Each level thruster of an underwater vehicle stands on a small table. Design the upright frame that carries one end of it; two make a table.

Datum is the deck's top face, to which the frame is welded. The deck ends 162 mm outboard of the frame's middle; a hollow beam, 100 mm wide with 5 mm walls, carries on flush from there. The table top is a plate 420 mm wide, 320 mm long and 12 mm thick, its underside 488 mm up. It is welded on, and your two frames stand flush with its ends. Four screws enter the thruster from below, near the middle of that plate, and a hand must reach them. Cables and hoses pass through underneath and need tying down.

The thruster's axis is 705 mm above the deck. It pushes with at most 2.8 kN, level, at 45° to your frame. Seawater; 96 a year.

Thrust at 45° gives 2.0 kN along the frame and 2.0 kN across it. Across is the weak way. Four legs share the load, 0.5 kN each. Even if the top gave no help, a leg 55 mm wide and 20 mm thick would bend at 0.5 kN × 488 mm / 3,667 mm³ = 67 MPa, and the push along the frame adds 24 MPa at the leg's corners. Welded 6061 yields at about 115 MPa beside the seam.

So one plate of 20 mm 6061-T6, cut by laser, is enough for the legs, and only a gusset is welded to it. It is 420 mm wide and 488 mm high, to match the table.

The outer leg's foot needs that gusset. All but 7 mm of it stands on the hollow beam, whose 5 mm wall offers the leg's 244 N·m only 2 × 48 × 5² / 6 = 400 mm³. Even if the top takes half, a bare foot would put about 305 MPa on that wall. So a 12 mm gusset, 80 mm long and 80 mm high, is welded to the face of this leg that looks under the table, and to the deck and beam below. It stands over the beam's inner wall, along the deck's edge, where 244 N·m on 12 × 100² / 6 = 20,000 mm³ is 12 MPa, and 29 MPa in the 5 mm wall under it. It lies behind the leg, so the opening keeps its width.

Only the outer leg has a gusset, so a table's two frames are mirror images. Their plates are the same; the second has its gusset on the other leg.

The opening is 310 mm wide and 438 mm high, which lets a hand and the hoses through. Its upper corners have 20 mm radii, where leg and crossbar share the bending. Eleven 8 mm holes, 14 mm from the opening's edge, take cable ties. They are drilled, as a laser cuts no clean hole that narrow through 20 mm aluminium.

The part in CadQuery (millimetres):

```python
"""Portal, drawn flat: y is up from the deck's top face, z is the plate's thickness.

DECK_Z and STAND_TOP are heights above the soles of the vehicle's skids.
The outer leg is at +x, and +z looks under the table; the table's other frame is the mirror image.
"""

import cadquery as cq

SIDES = (1, -1)  # port, starboard

PLATE, THICK = 12, 20  # the two usual plates
DECK_Z = 280
STAND_W = 420
STAND_TOP = 780
STAND_LEG = 55
GUSSET, GUSSET_X = 80, 164.5  # length and height, and its middle, over the beam's inner wall
TIE_HOLE, TIE_EDGE, TIE_PITCH = 8, 14, 100

high = STAND_TOP - PLATE - DECK_Z
outer = STAND_W / 2
inner = outer - STAND_LEG
under = high - 50
corner = 20

portal = (
    cq.Workplane("XY")
    .moveTo(corner - inner, under)
    .lineTo(inner - corner, under)
    .tangentArcPoint((inner, under - corner), relative=False)
    .lineTo(inner, 0)
    .lineTo(outer, 0)
    .lineTo(outer, high)
    .lineTo(-outer, high)
    .lineTo(-outer, 0)
    .lineTo(-inner, 0)
    .lineTo(-inner, under - corner)
    .tangentArcPoint((corner - inner, under), relative=False)
    .close()
    .extrude(THICK)
)

gusset = (
    cq.Workplane("YZ")
    .workplane(offset=GUSSET_X - PLATE / 2)
    .polyline([(0, THICK), (GUSSET, THICK), (0, THICK + GUSSET)])
    .close()
    .extrude(PLATE)
)
portal = portal.union(gusset)  # welded on

ties = (
    cq.Workplane("XY")
    .pushPoints(
        [(s * (inner + TIE_EDGE), k * TIE_PITCH) for s in SIDES for k in range(1, 5)]
        + [(k * TIE_PITCH, under + TIE_EDGE) for k in (-1, 0, 1)]
    )
    .circle(TIE_HOLE / 2)
    .extrude(THICK)
)

result = portal.cut(ties)
```
